Two opposite sides of a robot's steel pedestal have an opening 180 mm wide, from 65 to 335 mm above the floor, and each needs a removable closure. The side is flat, 260 mm wide, and ends 400 mm above the floor. Measured from its centreline and the floor, it has M6 threads at ±110 mm at heights of 40, 200, 360 and 394, and on the centreline at 40 and 394. A weld bead runs along the bottom up to 15 mm. The closure carries no load beyond a knock from a shoe or a trolley, and is wiped down with the pedestal. Yearly need: 600.

Nothing loads this cover, so a flat sheet is enough, and ten screws hold it down all round without folded edges. I use 2 mm DC01, laser cut with all its 6.6 mm holes in one pass; 600 a year doesn't pay for a press tool.

It is 248 mm wide, 6 mm short of the pedestal's edge on each side. Its lower edge is at 16 mm, just clear of the weld bead, and its upper edge is level with the pedestal's top at 400. The top row of holes is therefore only 6 mm from the edge, which leaves 2.7 mm of metal above each hole: enough for a cover, not for a bracket.

Corners have a 4 mm radius, since people brush past. The laser leaves the outer edges sharp enough to cut a hand that wipes the cover or takes it off, so they are broken by 0.3 mm all round, on both faces, with a hand-held deburring mill before coating. Powder coat matches the pedestal.

The part in build123d (millimetres):

```python
"""Side cover. The origin is on the side's centreline, 200 above the floor; y points up, and z = 0 is the face that lies on the pedestal."""

from build123d import *

CLEARANCE = {2.5: 2.9, 3: 3.4, 4: 4.5, 5: 5.5, 6: 6.6, 8: 9}
PEDESTAL_HEIGHT = 400
PEDESTAL_PLATE = 12
EDGE_BREAK = 0.3  # on the outer edges of both faces, which the laser leaves sharp
SIDE_COVER, SIDE_COVER_THICK, SIDE_COVER_CORNER, SIDE_SCREW_PITCH = (248, 384), 2, 4, (110, 160)
SIDE_SCREWS = [(i * SIDE_SCREW_PITCH[0], j * SIDE_SCREW_PITCH[1]) for i in (-1, 0, 1) for j in (-1, 0, 1) if i or j < 0]
EDGE_SCREWS = [(i * SIDE_SCREW_PITCH[0], (PEDESTAL_HEIGHT - PEDESTAL_PLATE) / 2) for i in (-1, 0, 1)]  # a cover's top row goes into the top plate's edge

with BuildPart() as cover:
    with BuildSketch():
        with Locations((0, PEDESTAL_HEIGHT / 2)):
            RectangleRounded(*SIDE_COVER, SIDE_COVER_CORNER, align=(Align.CENTER, Align.MAX))
        with Locations(*SIDE_SCREWS, *EDGE_SCREWS):
            Circle(CLEARANCE[6] / 2, mode=Mode.SUBTRACT)
    extrude(amount=SIDE_COVER_THICK)
    chamfer([edge for face in cover.faces().filter_by(Axis.Z) for edge in face.outer_wire().edges()], EDGE_BREAK)

result = cover.part
```
